This part ties together everything at the top of a service robot. Datum: midway between the tops of the two rear frame posts.

- Posts: 20 mm square, at 112 mm left and right, with M5 threads.
- Front skin: two blocks with upright rear faces 146 mm ahead; M4 threads 80 mm left and right, 20 mm below the datum.
- Button panel, hung below: M4 threads 85 mm left and right, 34 and 54 mm behind.
- Rear skin, hung below: two M4 threads about 118 mm left and right, 53 mm behind.
- Antenna on top: 11 mm stem, 85 mm left as seen from the front, 78 mm ahead.
- A 56 mm air hose passes under the front edge on the centre line, its axis 35 mm down; its clip reaches 37 mm from that axis.
- Room: 18 mm above, 63 mm behind.
- Load: 150 N down at the front blocks.

50 a year, indoors.

All fixings but two lie in one level plane, and those two face forward. One sheet with a folded front edge serves them all, so I laser cut 3 mm aluminium and turn the edge down 30 mm.

The hose crosses that edge. A notch 96 mm wide splits it into two tabs and leaves 11 mm beside the hose clip. Both tabs share one bend line and fold in one stroke.

The deck reaches forward from the posts like a shelf. At their front edge, 150 N × 136 mm gives 20 N·m. Averaged over 280 mm of width, that is about 49 MPa, with room for peaks beside the posts below a yield near 190. Carrying this load alone, the plate would bend about 3 mm if it were clamped right across. It is held at two posts only, and turning by some 0.01 rad round them adds 0.01 × 136 = 1.4 mm, so I reckon with 4 to 5 mm. I accept that in return for a flat, light plate.

Holes are 5.5 mm over the posts, 4.5 mm for the M4 screws and 12 mm for the antenna's stem.

The part in FreeCAD (millimetres):

```python
"""Top deck. The brief's datum lies at (0, 138, 0); -y points ahead, and -x to the left as seen from the front."""

import math
import FreeCAD as App
import Part
from FreeCAD import Vector

HALF_W, HALF_D, FULLNESS, TAPER = 254, 248, 3.15, 1.6
COVER_LOW = 50
WALL = 3.5
LEAN = 2  # draft of each half from the side seams
BUTTON_SCREWS = (170, 20)
BUTTON_SCREW_Y = 182
SHELL_SCREW_X = 125
SHELL_SCREW_UP = 12
BLOCK_IN = 20.5
PLATE_T = 4
FLOOR_Z = 284
FLOOR_TOP = FLOOR_Z + PLATE_T
FRAME_X = 112
FRAME_BACK = 138
REAR_UPRIGHT = 620
TOP_Z = FLOOR_TOP + REAR_UPRIGHT
TOP_T, TOP_W, TOP_Y, TOP_TAB, TOP_NOTCH, SCOOP_SCREW_X, SCOOP_SCREW_Z = 3, 280, (-8, 200), 30, 96, 80, 888
ANTENNA_AT = (-85, 60)
CLEAR = {3: 3.4, 4: 4.5, 5: 5.5, 6: 6.6, 8: 9}
UP = Vector(0, 0, 1)
SIDES = (-1, 1)


def sin(degrees):
    return math.sin(math.radians(degrees))


def cos(degrees):
    return math.cos(math.radians(degrees))


def tan(degrees):
    return math.tan(math.radians(degrees))


def grid(wide, deep, x=0, y=0):
    """The four corners of a rectangle about x, y."""
    return [(x + i * wide / 2, y + j * deep / 2) for j in SIDES for i in SIDES]


def holes(d, spots, axis=UP, reach=10):
    """Cylinders for holes along an axis, so far to each side of the spots."""
    return [Part.makeCylinder(d / 2, 2 * reach, Vector(*spot) - axis * reach, axis) for spot in spots]


def folded(t, y, back, low):
    """Section of bent sheet, t thick, with an inside radius of t: a tab down to low at y, and a top to the back."""
    center = Vector(0, y + 2 * t, -t)
    middle = Vector(0, -cos(45), sin(45))
    outer = Part.Arc(Vector(0, y, -t), center + middle * 2 * t, Vector(0, y + 2 * t, t))
    inner = Part.Arc(Vector(0, y + 2 * t, 0), center + middle * t, Vector(0, y + t, -t))
    top = Part.makePolygon([outer.EndPoint, Vector(0, back, t), Vector(0, back, 0), inner.StartPoint])
    tab = Part.makePolygon([inner.EndPoint, Vector(0, y + t, low), Vector(0, y, low), outer.StartPoint])
    return Part.Face(Part.Wire([outer.toShape(), *top.Edges, inner.toShape(), *tab.Edges]))


def taper(z):
    return (z - COVER_LOW) * tan(TAPER)


def footprint():
    """Outline of the robot's skin at its lower edge, drafted for the back half."""
    points = []
    for turn in range(0, 360, 3):
        reach = (abs(sin(turn) / HALF_W) ** FULLNESS + abs(cos(turn) / HALF_D) ** FULLNESS) ** (-1 / FULLNESS)
        x, y = -reach * sin(turn), reach * cos(turn)
        points.append(Vector(x * (1 - tan(LEAN) * y / HALF_W), y, 0))
    curve = Part.BSplineCurve()
    curve.interpolate(Points=points, PeriodicFlag=True)
    return curve.toShape()


def plan(z):
    """Outline of the skin at that height."""
    foot = footprint()
    points = []
    for k in range(32):
        u = foot.getParameterByLength(foot.Length * ((k / 32 + 0.5) % 1))
        points.append(foot.valueAt(u) + UP.cross(foot.tangentAt(u)) * taper(z) + UP * z)
    curve = Part.BSplineCurve()
    curve.interpolate(Points=points, PeriodicFlag=True, Parameters=[k / 32 for k in range(33)])
    return curve.toShape()


def inward(outline, x, z, depth):
    """The spot in plan that lies so far inside the back of the outline at x."""
    ray = Part.makeLine(Vector(x, 0, z), Vector(x, HALF_D, z))
    spot = outline.distToShape(ray)[1][0][0]
    along = outline.tangentAt(outline.Curve.parameter(spot))
    place = spot + UP.cross(along) * depth
    return (place.x, place.y)


SHELL_SCREW_Z = TOP_Z - SHELL_SCREW_UP + WALL * sin(TAPER)
SKIN = plan(SHELL_SCREW_Z)
SHELL_BLOCK_HOLES = [inward(SKIN, s * SHELL_SCREW_X, SHELL_SCREW_Z, WALL * cos(TAPER) + BLOCK_IN) for s in SIDES]
BUTTON_SPOTS = grid(*BUTTON_SCREWS, 0, BUTTON_SCREW_Y)
UPRIGHTS = [(s * FRAME_X, FRAME_BACK) for s in SIDES]

section = folded(TOP_T, TOP_Y[0], TOP_Y[1], -TOP_TAB)
section.translate(Vector(-TOP_W / 2, 0, 0))
deck = section.extrude(Vector(TOP_W, 0, 0))
corners = [e for e in deck.Edges if abs(e.CenterOfMass.y - TOP_Y[1]) < 0.01 and abs(e.Length - TOP_T) < 0.01]
deck = deck.makeFillet(10, corners)

# room for the hose and its clip
notch = Part.makeBox(TOP_NOTCH, 60, 2 * TOP_TAB, Vector(-TOP_NOTCH / 2, -30, -TOP_TAB))
notch = notch.makeFillet(8, [e for e in notch.Edges if e.BoundBox.ZLength > TOP_TAB])
deck = deck.cut(notch)

cutters = holes(CLEAR[5], UPRIGHTS)
cutters += holes(CLEAR[4], SHELL_BLOCK_HOLES + BUTTON_SPOTS)
cutters += holes(12, [ANTENNA_AT])
cutters += holes(CLEAR[4], [(s * SCOOP_SCREW_X, 0, SCOOP_SCREW_Z - TOP_Z) for s in SIDES], Vector(0, -1, 0))
deck = deck.cut(cutters)

result = deck
Part.show(result)
```
